- Two of these, face to face, grip a drone's arm inside its hub. Each arm is gripped at two places 50 mm apart.
- The arm is a thin-walled tube of 7075-T6, 25 mm outside with a 0.6 mm wall. Datum: its axis.
- Flat hub plates lie 14 mm above and below the axis. M3 bolts with lock nuts run through both plates, 16 mm to each side of the axis.
- Full thrust of 20 N, 300 mm beyond the outer grip, loads that grip with 140 N and the inner one with 120 N, square to the plates.
- The tube must neither turn nor slide, and must come out for replacement.
- Beside the inner grip, a speed controller leaves 20.5 mm from the axis.
- Dry outdoor use. 2,400 a year.

The hub's bolts already pass on both sides of the tube, so they can do the clamping. I make one half that serves above and below: milled from 6061-T6 flat bar, with its two 3.4 mm holes drilled in a jig.

Each half reaches from the plate to 0.5 mm short of the axis. The 1 mm left between halves means that they press on the tube before they touch each other. The gap never closes, so the bolts need a set torque, 0.9 N m over the running torque of their lock nuts.

The bore is 25 mm, to match the tube and spread the grip round its thin wall. Over a length of 10 mm, 140 N makes only 0.6 MPa there. The bolts press far harder: at 0.9 N m each pulls about 1,500 N, and the two make 12 MPa. That puts some 250 MPa round the tube's 0.6 mm wall, half the yield strength of 7075-T6. The width of 39 mm leaves 1.8 mm of metal on either side of each bolt hole, and 1 mm clear of the controller. Over the tube's crown 1.5 mm remains, backed by the hub plate.

The part in FreeCAD (millimetres):

```python
"""Root clamp. The arm's axis is the z axis; the half lies on its +y side, with the hub plate at y = 14."""

import FreeCAD as App
import Part
from FreeCAD import Vector

M3_CLEAR = 3.4
SPLIT = 0.5  # each half of a split clamp stops this far short of the tube's axis
ARM_D = 25
CLAMP_W, CLAMP_H, CLAMP_BOLTS = 39, 14, 32
ROOT_CLAMP_L = 10
length = ROOT_CLAMP_L

half = Part.makeBox(CLAMP_W, CLAMP_H - SPLIT, length, Vector(-CLAMP_W / 2, SPLIT, -length / 2))
# the four edges along z are the ones centred on z = 0
half = half.makeFillet(1, [e for e in half.Edges if abs(e.CenterOfMass.z) < 1e-6])

arm = Part.makeCylinder(ARM_D / 2, length + 2, Vector(0, 0, -length / 2 - 1))
bolts = [
    Part.makeCylinder(M3_CLEAR / 2, CLAMP_H + 1, Vector(x, 0, 0), Vector(0, 1, 0))
    for x in (-CLAMP_BOLTS / 2, CLAMP_BOLTS / 2)
]
half = half.cut([arm] + bolts)

result = half
Part.show(result)
```
